- Two of these turn a robot wrist's tilt drive through 90° at 1:1. 120 a year.
- Datum: the point where the two shaft axes cross. Distances run outward along the gear's own shaft.
- Shaft: Ø20, hardened, ending at 25 mm. It has seats for two parallel keys 6 × 6 × 22, 3.5 deep, opposite each other.
- Thrust washer: Ø20 × 35, its face at 50.5 mm. It takes the gear's axial force.
- Beyond 46 mm the gear turns inside a Ø37 bore.
- Torque 20 Nm continuous and 50 Nm peak, in both directions, at up to 2,800 rpm.
- It runs in gear oil and must not work loose on its shaft.

Equal speed at 90° lets both gears be the same part, a straight bevel gear. Sixteen teeth of module 4 give a pitch diameter of 64. The face is 13 mm long.

At mid-face the radius is 27.4 mm, so 50 Nm makes a tooth force of 1.8 kN. On a 13 mm face with a mean module of 3.4 that is roughly 125 MPa at the tooth root, modest for case-hardened 16MnCr5.

The blank is turned, the keyways broached and the teeth milled. After hardening the bore is ground. The flanks are ground and lapped, since the pair reverses at speed.

The bore is 19.97 for a press fit, and the keys share the torque at 2.5 kN each. The hub is Ø35, matching the washer and clear of the Ø37 bore. It keeps 4.7 mm over the keyways and ends 0.05 mm short of the washer.

The model, in CadQuery:

```python
"""Small mitre gear."""

import math
import cadquery as cq


def polar(radius, angle):
    return radius * math.cos(math.radians(angle)), radius * math.sin(math.radians(angle))


class Key:
    """A parallel key to DIN 6885 A; depth is that of its seat in the shaft, and a hub has one at each of the angles."""

    def __init__(self, w, h, depth, length, angles=(0,)):
        self.w, self.h, self.depth, self.length, self.angles = w, h, depth, length, angles


class Mitre:
    """Straight bevel teeth for a shaft angle of 90 degrees; heights are measured from the cone's apex."""

    def __init__(self, teeth, face, front, back):
        self.teeth, self.face, self.front, self.back = teeth, face, front, back


TIGHT = 0.03
KEY_6 = Key(6, 6, 3.5, 22, (0, 180))
MITRE_MODULE = 4
PRESSURE_ANGLE = 20
BACKLASH = 0.2
SMALL_MITRE = Mitre(16, 13, 25, 40)
THRUST_20 = (20, 35, 2)
THRUST_WASHER = (20, 35, 2.75)
THRUST_STACK = THRUST_20[2] + 2 * THRUST_WASHER[2]  # each cage runs between two hardened, ground washers
MITRE_THRUST = 58
END_PLAY = 0.05  # set with shims, like the mitre gears' backlash; the shims aren't drawn
A5_ROD_D = 20


def half_tooth(module, teeth, radius):
    """Half the angle that an involute tooth takes at that radius."""
    pitch = module * teeth / 2
    base = pitch * math.cos(math.radians(PRESSURE_ANGLE))
    involute = lambda r: math.tan(a := math.acos(min(base / r, 1))) - a
    return math.degrees((math.pi * module - BACKLASH) / 4 / pitch + involute(pitch) - involute(radius))


def mitre_gap(gear):
    """One gap on the back cone, round at its root; it runs straight to the apex."""
    virtual = gear.teeth * math.sqrt(2)
    pitch = MITRE_MODULE * virtual / 2
    flank = [polar(r, 180 / virtual - half_tooth(MITRE_MODULE, virtual, r)) for r in (pitch + k * MITRE_MODULE for k in (-0.65, 0.2, 1.15))]
    width = flank[0][1] - 0.1
    foot, root = (pitch - 0.9 * MITRE_MODULE, width), (pitch - 0.9 * MITRE_MODULE - 0.9 * width, 0)
    other = lambda p: (p[0], -p[1])
    back_cone = cq.Plane(origin=(0, 0, MITRE_MODULE * gear.teeth), xDir=(1, 0, -1), normal=(1, 0, 1))
    return (
        cq.Workplane(back_cone)
        .moveTo(*flank[0])
        .threePointArc(flank[1], flank[2])
        .lineTo(*other(flank[2]))
        .threePointArc(other(flank[1]), other(flank[0]))
        .lineTo(*other(foot))
        .threePointArc(root, foot)
        .close()
        .val()
    )


def mitre_toe(gear):
    """The size of the teeth at their inner end, as a share of the outer."""
    return 1 - gear.face * math.sqrt(2) / (MITRE_MODULE * gear.teeth)


def mitre_rim(gear):
    """The blank's corners from the front face over the tips to the back face."""
    r, tip, toe = MITRE_MODULE * gear.teeth / 2, MITRE_MODULE / math.sqrt(2), mitre_toe(gear)
    return [(2 * r * toe - gear.front, gear.front), ((r + tip) * toe, (r - tip) * toe), (r + tip, r - tip), (2 * r - gear.back, gear.back)]


def mitre_teeth(body, gear):
    ends = [
        mitre_gap(gear).transformGeometry(cq.Matrix([[f, 0, 0, 0], [0, f, 0, 0], [0, 0, f, 0]]))
        for f in (mitre_toe(gear) - 0.03, 1.02)
    ]
    gap = cq.Workplane(obj=cq.Solid.makeLoft(ends, True))
    for i in range(gear.teeth):
        body = body.cut(gap.rotate((0, 0, 0), (0, 0, 1), (i + 0.5) * 360 / gear.teeth))
    return body


def keyway(body, key, bore, z0, z1, room=0.3):
    reach = bore / 2 + key.h - key.depth + room
    slot = cq.Workplane("XY", origin=(0, 0, z0)).box(reach, key.w + 0.02, z1 - z0, centered=(False, True, False))
    for angle in key.angles:
        body = body.cut(slot.rotate((0, 0, 0), (0, 0, 1), angle))
    return body


def bore_line(d, z0, z1):
    """A bore from z1 down to z0, with a lead-in at each end."""
    return [(d / 2 + 0.5, z1), (d / 2, z1 - 0.5), (d / 2, z0 + 0.5), (d / 2 + 0.5, z0)]


def small_mitre_profile():
    end = MITRE_THRUST - THRUST_STACK - END_PLAY
    return [*mitre_rim(SMALL_MITRE), (17.5, SMALL_MITRE.back), (17.5, end), *bore_line(A5_ROD_D - TIGHT, SMALL_MITRE.front, end)]


gear = cq.Workplane("XZ").polyline(small_mitre_profile()).close().revolve(360, (0, 0), (0, 1))
gear = keyway(gear, KEY_6, A5_ROD_D, 0, MITRE_THRUST)
gear = mitre_teeth(gear, SMALL_MITRE)

result = gear
```
